Service staff reach a kiosk's mains supply through this rear closure, which is kept locked. The doorway is 450 mm wide and 820 high, with a rebate 15.4 mm deep; a 14 mm lip on each side carries a foam strip 2 mm thick, to be squeezed to 1.4. From the doorway's centre, seen from behind, two lift-off hinges turn about a line 223.5 mm to the right, 600 mm apart, and their leaves are welded on outside. The cam lock needs a 19 mm hole with 16 mm flats; its cam is 22 mm wide, reaches 43 mm from its axis and must catch behind the left lip, whose inner edge is 211 mm from the centre. The compartment gives off a few watts and has no fan. An M4 stud for an earth lead is required. 200 a year, for indoor use.

A flat 1.5 mm sheet of this height would flex against the foam, so the door is a shallow pan: DC01, laser cut, with four returns folded to 14 mm. Measured from the rebate, that depth leaves exactly 1.4 mm for the squeezed foam. At 444 x 814 mm it has a 3 mm gap all round. The corners are relieved so that the four folds don't collide.

The lock hole is 192 mm from the centre, on the side away from the hinges. Turned, the cam reaches 235 mm and passes right behind the lip. Unlocked, its half width of 11 mm ends 8 mm short of the lip, so the door swings free.

Two fields of 16 slots, 60 x 5 mm, are centred 300 mm above and below the middle. Cool air enters low and warm air leaves high, through 47 cm² each. A 4 mm hole takes a pressed-in earth stud. The door is powder coated with its hinge leaves and stud on. The stud and a pad round it are masked, so that a serrated washer under the earth lead's nuts bites into bare steel; paint there could cut the door off from earth.

CAD program (CadQuery, mm):

```python
"""Door. Lies on its outer face; y points down when it hangs."""

import cadquery as cq

SHEET = 1.5
RELIEF, CORNER_LAP = 2 * SHEET + 1, SHEET + 0.4  # folded corners, from the outer faces
VENT_L, VENT_W, VENT_PITCH, VENT_GRID = 60, 5, (72, 14), (4, 4)
CUT_PLAY = 0.4
STUD_D = 4
PEDESTAL_H = 950
DOORWAY_W = 450
SILL = 90
LINTEL = 40
DOOR_GAP = 3
DOOR_D = 14
DOOR_W = DOORWAY_W - 2 * DOOR_GAP
DOOR_H = PEDESTAL_H - SILL - LINTEL - 2 * DOOR_GAP
DOOR_LOCK, DOOR_EARTH, DOOR_VENTS = (30 - DOOR_W / 2, 0), (170, 320), ((0, -300), (0, 300))
LOCK_D = 19
LOCK_FLATS = 16


def channel(plane, width, height, t=SHEET):
    """Section of a bent sheet, inside radius t."""
    return (
        cq.Workplane(plane)
        .moveTo(-width / 2, height)
        .vLineTo(2 * t)
        .tangentArcPoint((2 * t, -2 * t))
        .hLineTo(width / 2 - 2 * t)
        .tangentArcPoint((2 * t, 2 * t))
        .vLineTo(height)
        .hLine(-t)
        .vLineTo(2 * t)
        .tangentArcPoint((-t, -t))
        .hLineTo(-width / 2 + 2 * t)
        .tangentArcPoint((-t, t))
        .vLineTo(height)
        .close()
    )


def pan(length, width, height):
    """Four walls folded up; the end walls lap the side walls above relieved corners."""
    part = channel("XZ", length, height).extrude(width / 2 - RELIEF, both=True)
    part = part.union(channel("YZ", width, height).extrude(length / 2 - RELIEF, both=True))
    walls = cq.Workplane("XY").workplane(offset=RELIEF)
    end_walls = (
        walls.pushPoints([((SHEET - length) / 2, 0), ((length - SHEET) / 2, 0)])
        .rect(SHEET, width)
        .extrude(height - RELIEF)
    )
    side_walls = (
        walls.pushPoints([(0, (SHEET - width) / 2), (0, (width - SHEET) / 2)])
        .rect(length - 2 * CORNER_LAP, SHEET)
        .extrude(height - RELIEF)
    )
    return part.union(end_walls).union(side_walls)


def vents(place):
    """One field of slots lets air in low, the other lets it out high."""
    return (
        cq.Workplane("XY")
        .center(*place)
        .rarray(*VENT_PITCH, *VENT_GRID)
        .slot2D(VENT_L, VENT_W)
        .extrude(SHEET)
    )


def double_d(place, play=0):
    flats = cq.Workplane("XY").center(*place).rect(2 * LOCK_D, LOCK_FLATS + play).extrude(SHEET)
    return cq.Workplane("XY").center(*place).circle((LOCK_D + play) / 2).extrude(SHEET).intersect(flats)


part = pan(DOOR_W, DOOR_H, DOOR_D)
for place in DOOR_VENTS:
    part = part.cut(vents(place))
part = part.cut(double_d(DOOR_LOCK, CUT_PLAY))
part = part.cut(cq.Workplane("XY").center(*DOOR_EARTH).circle(STUD_D / 2).extrude(SHEET))

result = part
```
